Inside a robot's upper arm, one plate must hold a motor true to a bearing and clamp that bearing's inner ring. Heights are from the bearing's top face.

The bearing's bore is 30 mm; its outer ring begins at 38 mm. The arm's tubular spigot fills the bore up to 1.75 mm below the face. The spigot's own bore is 23 mm, and it has three M2 threads on a 26.6 mm circle.

Below hangs a 15 mm motor: 6 mm pilot, two M2 threads on an 11 mm circle. On top sits a potentiometer, with M2 ears 9.5 mm either side of the axis and a lead going down 8.8 mm from it.

The neck above turns 115° against the plate. It leaves 2.4 mm of height outside 25 mm diameter. Its three wire pairs, 1.4 mm each and side by side, come down 9.3 mm from the axis and turn with it.

Two a year.

Any offset between motor and bearing would bend the motor's shaft each turn, so both are located from this one piece. A 29.98 mm pilot, 1.5 mm long, enters the bearing's bore, and the motor's 6 mm seat is turned in the same chucking.

The pilot ends 0.25 mm above the spigot. The three screws therefore always pull the flange onto the bearing's inner ring and never bottom on the spigot. At 34 mm the flange stays clear of the outer ring.

With 2.4 mm of height I make it 2 mm thick and sink the heads of the motor's and the spigot's screws. The potentiometer's ears get M2 threads in the plate, and its lead a 3 mm hole. On the lead's side of the axis, the countersink of a motor screw, 4.48 mm wide and 5.5 mm from the axis, would run 0.44 mm into that hole and leave a sharp edge beside the lead. The motor's two screws therefore lie 90° from it, in line with the ears, where 0.76 mm stays between countersink and thread.

The wires sweep 115° and their row is about 27° wide. A curved slot, 2.8 mm wide and 130° long between its end centres, lets them pass.

Aluminium 6061-T6 holds the small threads; slot and holes are milled and drilled after turning.

The part in build123d (millimetres):

```python
"""Motor plate. The origin lies on its axis, 33.4 mm above the bearing's top face; z points up."""

import math
from build123d import *

EDGE = 0.3  # lead-in on the pilot's end
BONDED = 0.02  # play of the pilot in the bearing's bore, on the diameter
CLEARANCE = {1.6: 1.8, 2: 2.2, 2.5: 2.7, 3: 3.4}
SUNK_HEAD = 2.24  # ISO 10642 head, in thread diameters
ARM_BEARING = (30, 42, 7)  # preloaded, with four-point contact: it takes the arm's tilting moment by itself
FLEXION_MOTOR = dict(d=15, length=36, pilot=6, shaft=3, reach=12, screw=2, circle=11, screws=2)
ARM_MOTOR = dict(FLEXION_MOTOR, length=40)
POT_EAR = 9.5
LEAD_R = 8.8
LEAD_HOLE = 3
BEARING_TOP = -33.4
SPIGOT_BORE = 23
MOTOR_PLATE_D, MOTOR_PLATE_T, MOTOR_PLATE_CIRCLE, PLATE_PILOT_L = 34, 2, 26.6, 1.5
PLATE_PILOT_END = BEARING_TOP - PLATE_PILOT_L
PLATE_SLOT_R = 9.3
PLATE_SLOT_W = 2.8
PLATE_SLOT_ARC = (146, 276)
POT_ANGLE = 30


def polar(radius, angle):
    return radius * math.cos(math.radians(angle)), radius * math.sin(math.radians(angle))


def arc(radius, start, end):
    return Edge.make_circle(radius, start_angle=start, end_angle=end)


def face_screws(motor, face, height):
    """The screws round a gearmotor's shaft, with their heads at a height over its face."""
    return [face * Pos(*polar(motor["circle"] / 2, 360 * k / motor["screws"]), height) for k in range(motor["screws"])]


def ears(pot, height):
    return [pot * Pos(0, y, height) for y in (POT_EAR, -POT_EAR)]


ARM_FACE = Pos(0, 0, BEARING_TOP) * Rot(0, 0, POT_ANGLE + 90)  # the motor's screws lie in line with the ears, clear of the lead's hole
ARM_POT = Pos(0, 0, BEARING_TOP + MOTOR_PLATE_T) * Rot(0, 0, POT_ANGLE)
ARM_SCREWS = face_screws(ARM_MOTOR, ARM_FACE, MOTOR_PLATE_T)
MOTOR_PLATE_SCREWS = [Pos(*polar(MOTOR_PLATE_CIRCLE / 2, angle), BEARING_TOP + MOTOR_PLATE_T) for angle in (90, 210, 330)]
PLATE_PILOT = ARM_BEARING[0] - BONDED  # centres the motor in the bearing's bore
MOTOR_PLATE_OUTSIDE = [(PLATE_PILOT - 2 * EDGE, PLATE_PILOT_END), (PLATE_PILOT, PLATE_PILOT_END + EDGE), (PLATE_PILOT, BEARING_TOP), (MOTOR_PLATE_D, BEARING_TOP),
                       (MOTOR_PLATE_D, BEARING_TOP + MOTOR_PLATE_T)]
MOTOR_PLATE_INSIDE = [(SPIGOT_BORE, PLATE_PILOT_END), (SPIGOT_BORE, BEARING_TOP), (ARM_MOTOR["pilot"], BEARING_TOP), (ARM_MOTOR["pilot"], BEARING_TOP + MOTOR_PLATE_T)]


def half_section(outline, axis="Z"):
    """The face that is revolved for a turned outline."""
    place = {"X": lambda r, h: (h, r, 0), "Y": lambda r, h: (r, h, 0), "Z": lambda r, h: (r, 0, h)}[axis]
    return Face(Wire.make_polygon([place(d / 2, h) for d, h in outline]))


def solid_bar(outline):
    return [(0, outline[0][1]), *outline, (0, outline[-1][1])]


def hole_tool(outline):
    return Solid.revolve(half_section(solid_bar(outline)) if outline[-1][0] else half_section([(0, outline[0][1]), *outline]), 360, Axis.Z)


def through(d, depth):
    return hole_tool([(d, 0), (d, -depth)])


def countersunk(m, depth):
    head, d = SUNK_HEAD * m, CLEARANCE[m]
    return hole_tool([(head + 0.6, 0.3), (d, (d - head) / 2), (d, -depth)])


with BuildPart() as plate:
    revolve(half_section(MOTOR_PLATE_OUTSIDE + MOTOR_PLATE_INSIDE[::-1]), Axis.Z)
    with BuildSketch(Plane.XY.offset(BEARING_TOP)):
        SlotArc(arc(PLATE_SLOT_R, *PLATE_SLOT_ARC), PLATE_SLOT_W)
        with Locations(polar(LEAD_R, POT_ANGLE)):
            Circle(LEAD_HOLE / 2)
    extrude(amount=MOTOR_PLATE_T, mode=Mode.SUBTRACT)
    with Locations(*ARM_SCREWS, *MOTOR_PLATE_SCREWS):
        add(countersunk(2, MOTOR_PLATE_T + PLATE_PILOT_L), mode=Mode.SUBTRACT)
    with Locations(*ears(ARM_POT, 0)):
        add(through(2, MOTOR_PLATE_T), mode=Mode.SUBTRACT)

result = plate.part
```
